Our spray head throws liquid off a spinning disc. It needs a shroud above the disc that leads the liquid in and guards the disc's edge.

Datum is the flat lower face of the motor can, 39.5 mm across; go down from there along the spindle. The disc is 78 mm in diameter and its upper face lies 20 mm down. Drops leave it level and must meet nothing. A funnel, 67 mm across its top and 13 mm high, hangs under the shroud and takes the liquid to the disc's hub. The motor offers two M3 threads, 12.5 mm either side of the axis, that hold shroud and funnel. The motor's seal is in a 9 mm opening at the centre and must stay dry.

A 6 mm feed tube comes down parallel to the axis, 28 mm from it. The liquid is pesticide. Make it for 4,000 a year.

The shroud is a shallow cone with a flat roof against the can. It widens from 72 to 92 mm, so it stands 7 mm outside the disc all round. The rim stops 15 mm below the can, 5 mm above the disc's face, and the drops fly out beneath it.

The feed tube passes through a spigot, 10 mm across and 9 mm high, which holds it upright over the funnel. Round the spindle a small collar hangs 5 mm below the roof. Liquid that creeps along the underside drips from its edge before it can reach the motor's seal.

Two 3.4 mm holes take the screws, which go on into the motor, so the shroud needs no threads.

It is injection moulded in glass-filled nylon, with a wall of about 2 mm. The cone gives its own draft, and the spigot and collar both lie along the opening direction, so no slides are needed.

The model, in build123d:

```python
"""Shroud. z runs up the spindle from the rim's lower edge; the can's lower face, the brief's datum, is at z = 15."""

import math
from build123d import *

CUT = Mode.SUBTRACT
X = Vector(1, 0, 0)
Z = Vector(0, 0, 1)
CLEAR = {3: 3.4, 4: 4.5, 5: 5.5, 6: 6.6}  # ISO 273


def tan(angle):
    return math.tan(math.radians(angle))


DRAFT = 1
CAN_FROM = 15
CAN_HOLE = 9
CAN_SCREW_Y = 12.5
FEED_TUBE_D = 6
SHROUD_D, SHROUD_TOP_D, SHROUD_T, FEED_X = 92, 72, 2, 28
FUNNEL_TOP = CAN_FROM - SHROUD_T


def outline(points):
    """A flat face through corners (x, y) or (x, y, radius)."""
    face = Face(Wire.make_polygon([p[:2] for p in points]))
    for x, y, radius in (p for p in points if len(p) == 3):
        face = face.fillet_2d(radius, [face.vertices().sort_by_distance((x, y, 0))[0]])
    return face if face.normal_at().Z > 0 else -face


def rod(d, z0, z1, at=(0, 0), draft=0, on=Plane.XY):
    """A round of diameter d at z0, narrowing by the draft toward z1."""
    foot, length = Plane((*at, z0), x_dir=X, z_dir=Z * (z1 - z0)), abs(z1 - z0)
    solid = Solid.make_cone(d / 2, d / 2 - length * tan(draft), length, foot) if draft else Solid.make_cylinder(d / 2, length, foot)
    return solid.moved(on.location if isinstance(on, Plane) else on)


def spun(profile):
    """A profile of (radius, height) revolved about z."""
    return Solid.revolve(Plane.XZ * outline(profile), 360, Axis.Z)


rim, top = SHROUD_D / 2, SHROUD_TOP_D / 2
with BuildPart() as shroud:
    neck = [(CAN_HOLE / 2, CAN_FROM), (CAN_HOLE / 2 + 0.2, 8), (CAN_HOLE / 2 + 1.8, 8), (CAN_HOLE / 2 + 2, FUNNEL_TOP)]  # keeps the liquid off the motor's seal
    add(spun([(rim, 0), (rim - 0.05, 2.5), (top, CAN_FROM, 4), *neck, (top - 1, FUNNEL_TOP, 2), (rim - 2.2, 1.8), (rim - 2, 0)]))
    add(rod(10, CAN_FROM, CAN_FROM + 9, (FEED_X, 0), 2))
    add(rod(FEED_TUBE_D, FUNNEL_TOP, CAN_FROM + 9, (FEED_X, 0), DRAFT), mode=CUT)
    with GridLocations(0, 2 * CAN_SCREW_Y, 1, 2):
        Hole(CLEAR[3] / 2)

result = shroud.part
```
